- Corner post of a small robot's base; four of them tie the deck to the floor.
- It lies against the side faces of two blocks, one above the other, each 29 mm wide and 6 mm thick. Their M2.6 screw points are 40 mm apart. Datum: the upper one.
- Floor and deck leave 46 mm of height, from 3 mm above the datum to 43 mm below.
- Beside each screw point, 3.2 to 8.6 mm to left and right, the block has notches over 4 mm deep. They narrow inward: 4.6 to 7.9 mm at 1.5 mm depth, 4.8 to 7.3 mm at 3 mm. A web crosses them at mid-thickness. It starts 0.8 mm under the face, 1.4 mm thick, and thickens by 8° on each side.
- The post may stand out up to 10 mm from the blocks' side faces.
- Load: the arm's 0.53 N m overturning moment, over posts 92 mm apart.
- 12,000 a year; taken apart often.

The load is light: 0.53 / 0.092 = 5.8 N on a pair of posts. What matters is a post that locates the deck and survives rebuilding. A moulded plate of glass-filled nylon does that, 26 mm wide, 45.6 mm tall and 2 mm thick. The height leaves 0.2 mm at floor and deck.

Both screw holes are 2.8 mm, which alone would let the post shift. At the upper screw, four prongs 3 mm long therefore enter the block's notches and are wedged astride its web as the screw tightens. That takes up the play in height and keeps the post from turning. Sideways the prongs clear the notches by 0.15 mm, so the screw's play of 0.1 mm each way stays, and only its clamping holds the post there. The lower end needs only its screw.

A ring 25.6 mm across rises 2 mm from the outer face round a 15.5 mm bore, with a well cut into it for the upper screw's head. Two M2 pilots sit 22 mm apart, joined by a low rib. Everything faces one way or the other, so a two-part mould suffices.

The model, in build123d:

```python
"""Supporter A. Corner post; the ring's middle is the origin, and z = 0 lies on the blocks' side faces. +y is up, and the brief's datum, the upper screw point, is at y = 12."""

import math
from build123d import *

DRAFT = 1.0
M2_PILOT = 1.7
M26_CLEAR = 2.8
M26_WELL = 5.4
GRID = 22.0
PITCH = GRID / 2
TAIL_HOLES = [(PITCH, -GRID), (-PITCH, -GRID)]
JOINT_HALF = 14.5
WEB_REACH = 13.7
WEB_T = 1.4
WEB_TAPER = 8
PRONG_LENGTH, PRONG_GRIP = 3.0, 0.04  # the upper screw spreads each prong by so much
FRAME_T = 2.0
POST_HALF, POST_SCREWS, POST_BORE, POST_RING = 13.0, (12.0, -28.0), 15.5, 12.8


def both_sides(points):
    """A half outline and its mirror image about the y axis."""
    return points + [(-p[0], *p[1:]) for p in reversed(points)]


def outline(points):
    """A closed outline through (x, y), or (x, y, corner radius)."""
    with BuildSketch() as shape:
        with BuildLine():
            Polyline(*[p[:2] for p in points], close=True)
        make_face()
        for x, y, radius in [p for p in points if len(p) == 3]:
            fillet(shape.vertices().sort_by_distance((x, y, 0))[0], radius)
    return shape.sketch


def panes(width, height, points=((0, 0),), radius=0.0):
    with BuildSketch() as shape:
        with Locations(*points):
            RectangleRounded(width, height, radius) if radius else Rectangle(width, height)
    return shape.sketch


def discs(diameter, points=((0, 0),)):
    with BuildSketch() as shape:
        with Locations(*points):
            Circle(diameter / 2)
    return shape.sketch


def pad(sketch, z0, z1, draft_angle=0.0, mode=Mode.ADD):
    """Extrudes a sketch from z0 to z1; with draft it narrows toward z1."""
    solids = [Solid.extrude(Pos(0, 0, z0) * face, (0, 0, z1 - z0)) for face in sketch.faces()]
    if draft_angle:
        neutral = Plane((0, 0, z0), z_dir=(0, 0, z1 - z0))
        solids = [s.draft([f for f in s.faces() if abs(f.normal_at().Z) < 0.5], neutral, draft_angle) for s in solids]
    return add(solids, mode=mode)


def pocket(sketch, z0, z1, draft_angle=0.0):
    pad(sketch, z0, z1, draft_angle, Mode.SUBTRACT)


def holes(diameter, points, z0, z1, draft_angle=0.0):
    pocket(discs(diameter, points), z0, z1, draft_angle)


def along(plane, sketch, start, end, mode=Mode.ADD):
    """Extrudes a sketch that lies in an upright plane."""
    extrude(plane.offset(start) * sketch, amount=end - start, dir=plane.z_dir, mode=mode)


def rise(length, angle):
    return length * math.tan(math.radians(angle))


def web_half(reach):
    """Half the thickness of a block's web, so far from the block's middle."""
    return WEB_T / 2 + rise(WEB_REACH - reach, WEB_TAPER)


def prongs(half_height=2.8):
    """Four teeth under z = 0 that key into the notches of a block. The upper screw wedges them astride its web, without play in height."""
    gap = outline(both_sides([(web_half(JOINT_HALF + z) - PRONG_GRIP, z) for z in (0, -PRONG_LENGTH)]))
    with BuildPart() as teeth:
        for side in (1, -1):
            tooth = outline([(side * x, z) for x, z in [(3.35, 0), (4.75, -1.5), (5.05, -PRONG_LENGTH), (6.8, -PRONG_LENGTH), (7.4, 0)]])
            along(Plane.XZ, tooth, -half_height, half_height)
        along(Plane.YZ, gap, -JOINT_HALF, JOINT_HALF, Mode.SUBTRACT)
    return teeth.part


top, foot = POST_SCREWS[0] + 2.8, POST_SCREWS[1] - 2.8
screws = [(0, y) for y in POST_SCREWS]
face = FRAME_T + 2
with BuildPart() as piece:
    pad(outline(both_sides([(POST_HALF, foot, 0.8), (POST_HALF, top, 0.8)])), 0, FRAME_T)
    pad(discs(2 * POST_RING), FRAME_T, face, 5 * DRAFT)
    pad(panes(GRID, 1.4, [(0, -GRID)]) + discs(3.6, TAIL_HOLES), FRAME_T, FRAME_T + 0.6)
    pocket(discs(POST_BORE), face, 0, DRAFT)
    pocket(discs(22.4) - discs(18.8) - panes(8.4, 30) - panes(30, 1.4), face, FRAME_T)
    holes(M26_WELL + 0.2, screws[:1], face, FRAME_T)
    for sx, sy in [(1, 1), (-1, 1), (1, -1), (-1, -1)]:
        pocket(outline([(sx * 11.8, sy * 8.4), (sx * 11.8, sy * 13.4), (sx * 6.4, sy * 13.4)]), FRAME_T, FRAME_T - 0.8)
    add(Pos(0, POST_SCREWS[0]) * prongs())
    holes(M26_CLEAR, screws, 0, FRAME_T)
    holes(M2_PILOT, TAIL_HOLES, 0, face)
    holes(1.2, [(0, -19)], FRAME_T, FRAME_T - 0.6)

result = piece.part
```
